- Lower half of a pool cleaner's dry housing, 3 m deep (0.03 MPa).
- Datum: its upright axis, z = 0 at its underside. A flat lid, 3 mm thick, closes it at z = 73.5, sealed by a 128 x 3 mm O-ring and held by 3.5 x 13 mm screws.
- Battery: 66 mm high plus 2 mm of padding at each end. 18.6 mm cells: four at x = 29, y = ±9.3 and ±27.9; two at x = 45.1, y = ±18.6.
- Two 36 mm motors hang from the lid at (0, ±30). Their cans end at z = 11, their tags at z = 7.
- Through the floor: switch 16 mm at (-41, -17), charge port 12 mm at (-44, 14), M4 contacts at (±9, 0), each with a 1.5 mm O-ring under its head; 4.2 mm light pipe at (-26, 0).
- A 2.9 x 9.5 mm screw, its head on a sleeve 3.5 mm long, holds the port's strap at (-29.9, 30.9).
- Below z = 51.5 it enters a 129 mm bore. A stretched V-ring above that needs backing at z = 59.5.
- 30,000 a year.

Every opening into the dry room but the mouth is in the floor, so the floor decides the sizes. At 3.5 mm thick and 59.5 mm in radius, 0.03 MPa gives 0.75 x 0.03 x 59.5² / 3.5² = 6.5 MPa at its edge. The glands leave 2.35 mm, where it is about 10 MPa before the holes' own effect. PC-ABS carries that and takes knocks.

Each gland is 1.15 mm deep, so the head squeezes its 1.5 mm cord by 23% and then seats on plastic. The groove in the flange, 4 x 2.3 mm, does the same for the big ring.

The walls are 3 mm with 1° of draft. At the 129 mm bore the cup is 126.7 mm across, about 1.2 mm clear all round. Eight screw ears stand outside the ring, so no screw can leak inward, and the ribs under them back the V-ring. Ribs on the floor, 6.5 and 20 mm high, fence in the battery. The mould is filled at the middle of the floor, which keeps the flange round and flat.

The model, in CadQuery:

```python
"""Pod cup. Holds the battery; switch, port, lamp and water contacts pass through its floor. Its underside lies at z = 15.5 here: take off 15.5 for the brief's heights"""

import math
import cadquery as cq

DRAFT = 0.6  # on ribs, bosses and bores
SMALL_L = 9.5
SMALL_PILOT = 2.3
SMALL_BOSS = 6.2
LARGE_L = 13
LARGE_PILOT = 2.8
LARGE_BOSS = 7.2
M4 = 4
FILTER_Z = 64
FRAME_T = 3
V_RING_FITTED = 8
POD_Z, POD_FLOOR, POD_TOP, POD_WALL, POD_R, POD_FLANGE_R = 15.5, 3.5, 89, 3, 59.5, 71.5
POD_EARS = 8
POD_EAR_R = 73.5
CORD, RING_BORE, GROOVE = 3, 128, (4, 2.3)
CELL = 18.6
PACK_X = 29
LAMP_AT, PIPE = (-26, 0), 4.2
SWITCH_AT = (-41, -17)
SWITCH = 16
PORT_AT = (-44, 14)
PORT = 12
GLAND = (1.9, 1.15)
TETHER = 22
TETHER_ANGLE = 50
SLEEVE_L = 3.5
CONTACTS = [(9, 0), (-9, 0)]


def slope(degrees):
    return math.tan(math.radians(degrees))


def post(d, z0, z1, at=(0, 0), draft=DRAFT):
    """A boss or cored hole, d across at z0, drawn to z1 with draft."""
    height = abs(z1 - z0)
    return cq.Solid.makeCone(
        d / 2,
        d / 2 - height * slope(draft),
        height,
        cq.Vector(*at, z0),
        cq.Vector(0, 0, math.copysign(1, z1 - z0)),
    )


FRAME_TOP = FILTER_Z + FRAME_T
POD_INSIDE = POD_Z + POD_FLOOR
POD_MOUTH = POD_R + (POD_TOP - POD_INSIDE) * slope(1)
POD_EAR_SPOTS = [(POD_EAR_R * math.cos(a), POD_EAR_R * math.sin(a)) for a in (2 * math.pi * k / POD_EARS for k in range(POD_EARS))]
TETHER_AT = (PORT_AT[0] + TETHER * math.cos(math.radians(TETHER_ANGLE)), PORT_AT[1] + TETHER * math.sin(math.radians(TETHER_ANGLE)))
V_RING_TOP = FRAME_TOP + V_RING_FITTED
SEALED_HOLES = [(SWITCH, SWITCH_AT), (PORT, PORT_AT), *((M4, at) for at in CONTACTS)]
TETHER_Z = POD_Z - SLEEVE_L


def pod_outside(z):
    return POD_R + POD_WALL + (z - POD_INSIDE) * slope(1)


mean, (wide, deep), flange = (RING_BORE + CORD) / 2, GROOVE, POD_TOP - 4.2
groove = [(mean + wide / 2, POD_TOP), (mean + wide / 2 - 0.1, POD_TOP - deep), (mean - wide / 2 + 0.1, POD_TOP - deep), (mean - wide / 2, POD_TOP)]

foot = (pod_outside(POD_Z), POD_Z)
neck = (pod_outside(flange), flange)
inner = (POD_R, POD_INSIDE)
profile = (
    cq.Sketch()
    .polygon([
        (0, POD_Z),
        foot,
        neck,
        (POD_FLANGE_R - 0.1, flange),
        (POD_FLANGE_R, POD_TOP),
        *groove,
        (POD_MOUTH, POD_TOP),
        inner,
        (0, POD_INSIDE),
        (0, POD_Z),
    ])
    .vertices(cq.selectors.NearestToPointSelector((*foot, 0)))
    .fillet(4)
    .reset()
    .vertices(cq.selectors.NearestToPointSelector((*neck, 0)))
    .fillet(1)
    .reset()
    .vertices(cq.selectors.NearestToPointSelector((*inner, 0)))
    .fillet(1)
    .reset()
)
cup = cq.Workplane("XZ").placeSketch(profile).revolve(360, (0, 0), (0, 1))

# screw ears, whose ribs back the V-ring
rib_top = 0.9 + slope(DRAFT)
rib_foot = 0.9 - (flange - V_RING_TOP) * slope(DRAFT)
rib_section = (
    cq.Workplane("YZ")
    .polyline([(-rib_foot, V_RING_TOP), (rib_foot, V_RING_TOP), (rib_top, flange + 1), (-rib_top, flange + 1)])
    .close()
    .extrude(POD_EAR_R)
)
rib = (
    cq.Workplane("XZ")
    .polyline([
        (pod_outside(V_RING_TOP) - 1, V_RING_TOP),
        (POD_EAR_R - 4.5, V_RING_TOP),
        (POD_EAR_R - 2.2, POD_TOP - 12),
        (POD_EAR_R - 2.2, flange + 1),
        (pod_outside(flange) - 1, flange + 1),
    ])
    .close()
    .extrude(3, both=True)
    .intersect(rib_section)
)
ear = rib.union(post(LARGE_BOSS + 0.3, POD_TOP, POD_TOP - LARGE_L, (POD_EAR_R, 0)))
for k in range(POD_EARS):
    cup = cup.union(ear.rotate((0, 0, 0), (0, 0, 1), 360 * k / POD_EARS))
for at in POD_EAR_SPOTS:
    cup = cup.cut(post(LARGE_PILOT, POD_TOP, POD_TOP - LARGE_L + 2, at))

# the battery's cradle
floor = cq.Workplane("XY", origin=(0, 0, POD_Z + 1))
cup = cup.union(
    floor.center(PACK_X - CELL / 2 - 1.1, 0)
    .rect(1.6, 72)
    .extrude(POD_FLOOR - 1 + 6.5, taper=1)
)
for side in (1, -1):
    cup = cup.union(
        floor.center(PACK_X, side * (2 * CELL + 1.2))
        .rect(12, 1.8)
        .extrude(POD_FLOOR - 1 + 20, taper=DRAFT)
    )
cup = cup.union(post(SMALL_BOSS, POD_Z + 1, TETHER_Z + SMALL_L + 2.5, TETHER_AT))

holes = [post(SMALL_PILOT, POD_Z, TETHER_Z + SMALL_L + 0.7, TETHER_AT)]
holes += [post(d + 0.2, POD_Z, POD_INSIDE, at, -1) for d, at in [*SEALED_HOLES, (PIPE, LAMP_AT)]]
holes += [post(d + 2 * GLAND[0], POD_Z, POD_Z + GLAND[1], at, 2) for d, at in SEALED_HOLES]
for hole in holes:
    cup = cup.cut(hole)

result = cup
```
